Two of these keep a pneumatic tool slide straight, so 20,000 are needed a year. Positions are behind the housing's front face, with the slide retracted.

- It runs in an oil-filled bronze bush, 12.00 mm bore, from 3.5 to 28.5 mm, and moves 20 mm forward. The bush must stay filled throughout.
- Its front end stands in a 12 mm recess of the tool plate, whose floor lies 4 mm ahead of the housing. An M5 screw comes through the floor and reaches 7.2 mm beyond it; it is tightened to 5 Nm.
- The rod must be held against turning meanwhile, and only its rear end can be reached, through a 13 mm bore open at 58 mm. It may not stick out there.
- Side load: 24 N at the tool face, 8 mm ahead of the recess floor.
- A rubber wiper rides on it. Indoors, light dust.

Strength is easily had: at full stroke the load acts 35.5 mm ahead of the bush, and 24 × 35.5/168 gives 5 MPa in a 12 mm rod. Wear and straightness decide the rest. Stainless 420 can be hardened and resists rust under the wiper. The rod is turned, hardened, then ground on its skin and on its front end, because that clamped face sets its direction.

The diameter is 11.96 mm, for 0.04 mm of play. At 61 mm long, the rod ends 1 mm inside the housing when retracted. At full stroke it still reaches 8.5 mm past the bush.

The front end has an M5 thread 10 mm deep for the 7.2 mm of screw. The rear end has a broached hexagon socket, 5.05 mm across and 5 mm deep, for a standard 5 mm key. Its round pilot is drilled to 7 mm, so the broach has room for chips. A 0.5 mm chamfer leads the rear end through wiper and bush.

The part in FreeCAD (millimetres):

```python
"""Guide rod.

Its front end is z = 0, 4 mm ahead of the housing's front face when retracted; z runs toward the rear.
"""

import FreeCAD as App
import Part
from FreeCAD import Vector
from math import cos, pi, radians, sin, tan

M4 = 4
M5 = 5
TAP_DRILL = {M4: 3.3, M5: 4.2}
DRILL_POINT = 140
LEAD_IN = 0.3
RUNNING_PLAY = 0.04
GUIDE_D, GUIDE_L, GUIDE_CHAMFER = 12, 61, 0.5
KEY_AF, KEY_L, KEY_DRILL_D, KEY_DRILL_L, KEY_MOUTH = 5.05, 5, 5.1, 7, 0.5  # socket for a 5 mm key in each guide rod's rear end
ROD_THREAD_L, ROD_DRILL_L = 10, 11.5  # M5 in the front end


def half_section(*corners):
    """Face to revolve about z, through corners given as (diameter, z)."""
    points = [Vector(d / 2, 0, z) for d, z in corners]
    return Part.Face(Part.makePolygon(points + points[:1]))


def point_length(d):
    return d / 2 / tan(radians(DRILL_POINT / 2))


def bore_tool(*corners):
    """Solid of a round hole that runs down from z = 0, through corners given as (diameter, depth)."""
    wall = [(d, -depth) for d, depth in corners]
    section = half_section((0, wall[0][1]), *wall)
    return section.revolve(Vector(0, 0, 0), Vector(0, 0, 1), 360)


def mouth(d, depth=0, size=LEAD_IN):
    """Corners of a chamfered hole mouth."""
    return (d + 2 * size, depth), (d, depth + size)


def drilled_end(d, depth):
    return (d, depth), (0, depth + point_length(d))


def tapped_hole(thread, thread_l, drill_l, size=LEAD_IN):
    core = TAP_DRILL[thread]
    return bore_tool(*mouth(thread, size=size), (thread, thread_l), (core, thread_l), *drilled_end(core, drill_l))


d = GUIDE_D - RUNNING_PLAY
screw_hole = tapped_hole(M5, ROD_THREAD_L, ROD_DRILL_L)
key_pilot = bore_tool(*mouth(KEY_DRILL_D, size=KEY_MOUTH), *drilled_end(KEY_DRILL_D, KEY_DRILL_L))

rod = Part.makeCylinder(d / 2, GUIDE_L)
rod = rod.makeChamfer(LEAD_IN, [e for e in rod.Edges if e.CenterOfMass.z < 0.01])
rod = rod.makeChamfer(GUIDE_CHAMFER, [e for e in rod.Edges if e.CenterOfMass.z > GUIDE_L - 0.01])
rod = rod.cut(screw_hole.rotated(Vector(0, 0, 0), Vector(1, 0, 0), 180))
rod = rod.cut(key_pilot.translated(Vector(0, 0, GUIDE_L)))

key_r = KEY_AF / 2 / cos(pi / 6)
hexagon = [Vector(key_r * cos(i * pi / 3), key_r * sin(i * pi / 3), GUIDE_L) for i in range(6)]
socket = Part.Face(Part.makePolygon(hexagon + hexagon[:1])).extrude(Vector(0, 0, -KEY_L))
rod = rod.cut(socket)

result = rod
Part.show(result)
```
